- Job: hold a water-quality sonde upright beside a submersible's port ballast pod, and release it with one screw.
- Datum: x aft from mid-hull, y to starboard, z up from the hull axis; mm.
- Sonde: 1.1 kg, neck 50 across from 2 to 68 below its top. Its axis passes (-136, -104, -31) and leans 8°, foot aft.
- A loose ring, 55 outside and 28 long, sits on the neck's lower shoulder. The collar must bear on it and stop the sonde from rising.
- Above: a bracket with its underside at z -45.5 and tapped M5 holes, 8 deep, at (-102, -80.5), (-90, -80.5) and (-90, -106).
- Below: a flat shelf at z -75, on 3.5 mm tapping screws at (-90, -93) and (-160, -81), reaching 13 up.
- The pod's side is at y -73.
- A knock of 50 N at the sonde's foot, 323 below the collar's middle, in fresh or sea water.

A slit clamp suits a single screw. Acetal is springy enough to close on the neck, doesn't scratch it and doesn't corrode. The collar is milled from plate and fills the 29.5 mm between bracket and shelf.

The bore is 50.1 mm, cut at the sonde's 8° rake. Below 25 mm of grip it widens to 55.6 mm, and this step bears on the loose ring. The knock makes 50 x 0.323 = 16 N m, a couple of about 1 kN over the grip, or some 1.5 MPa on the neck.

A 2 mm slit runs forward between two lugs with a 5.5 mm hole for an M5 pinch screw. The inboard face stays 0.5 mm off the pod; beside the ring pocket that leaves only 2.7 mm of wall.

Three M5 screws go up into the bracket. Their heads sink 7 mm into counterbores, so the shelf lies flat underneath.

CAD program (CadQuery, mm):

```python
"""Sonde collar. A slit collar outboard of the port pod."""

import math
import cadquery as cq

POD_Y = 64
POD_W = 18
POD_TOP = -46
SONDE_TOP = (-136, -104, -31)
SONDE_RAKE = 8
SONDE_NECK = 50
COLLAR_TOP = POD_TOP + 0.5
SHELF_TOP = -75
COLLAR_MIDDLE, COLLAR_FACE = (COLLAR_TOP + SHELF_TOP) / 2, -POD_Y - POD_W / 2 - 0.5
COLLAR_NOSE, COLLAR_SLIT, COLLAR_PILOT, PINCH_LUG = -181, 2, 15, 12
COLLAR_SCREWS, COLLAR_SCREW_SEAT, SHELF_SCREWS, PINCH_X = [(-102, -80.5), (-90, -80.5), (-90, -106)], -68, [(-90, -93), (-160, -81)], -174.5
STOP_RING_D = 55
STOP_RING_L = 28
STOP_RING_SEAT = -40.1


def sonde_axis():
    return cq.Workplane("XY", origin=SONDE_TOP).transformed(rotate=(0, -SONDE_RAKE, 0))


def sonde_centre(z):
    return SONDE_TOP[0] + (SONDE_TOP[2] - z) * math.tan(math.radians(SONDE_RAKE)), SONDE_TOP[1]


def collar_blank():
    x, y = sonde_centre(COLLAR_MIDDLE)
    height = COLLAR_TOP - SHELF_TOP
    barrel = cq.Workplane("XY", origin=(x, y - 3.5, SHELF_TOP)).circle(33).extrude(height)
    return (
        cq.Workplane("XY", origin=(0, 0, SHELF_TOP))
        .polyline([(-83, COLLAR_FACE), (-166, COLLAR_FACE), (-166, y + PINCH_LUG), (COLLAR_NOSE, y + PINCH_LUG), (COLLAR_NOSE, y - PINCH_LUG), (-83, y - PINCH_LUG)])
        .close()
        .extrude(height)
        .edges("|Z")
        .fillet(3.5)
        .union(barrel)
        .edges("|Z")
        .filter(lambda e: abs(math.hypot(e.Center().x - x, e.Center().y - y + 3.5) - 33) < 0.01 and e.Center().y < y - 5)
        .fillet(3.5)
    )


middle = COLLAR_MIDDLE
x, y = sonde_centre(middle)

neck = sonde_axis().circle(SONDE_NECK / 2 + 0.05).extrude(-70)
stop_ring = sonde_axis().workplane(offset=STOP_RING_SEAT).circle(STOP_RING_D / 2 + 0.3).extrude(-STOP_RING_L)
slit = cq.Workplane("XY", origin=(x - 35, y, middle)).box(50, COLLAR_SLIT, 40)
pinch = cq.Workplane("XZ", origin=(PINCH_X, y, middle)).circle(5.5 / 2).extrude(13, both=True)
collar = collar_blank().cut(neck).cut(stop_ring).cut(slit).cut(pinch)

# Seen from below, y is reversed
underside = cq.Workplane(cq.Plane(origin=(0, 0, SHELF_TOP), xDir=(1, 0, 0), normal=(0, 0, -1)))
collar = (
    collar.copyWorkplane(underside)
    .pushPoints([(sx, -sy) for sx, sy in COLLAR_SCREWS])
    .cboreHole(5.5, 9.5, COLLAR_SCREW_SEAT - SHELF_TOP)
    .copyWorkplane(underside)
    .pushPoints([(sx, -sy) for sx, sy in SHELF_SCREWS])
    .hole(2.8, COLLAR_PILOT)
)

result = collar
```
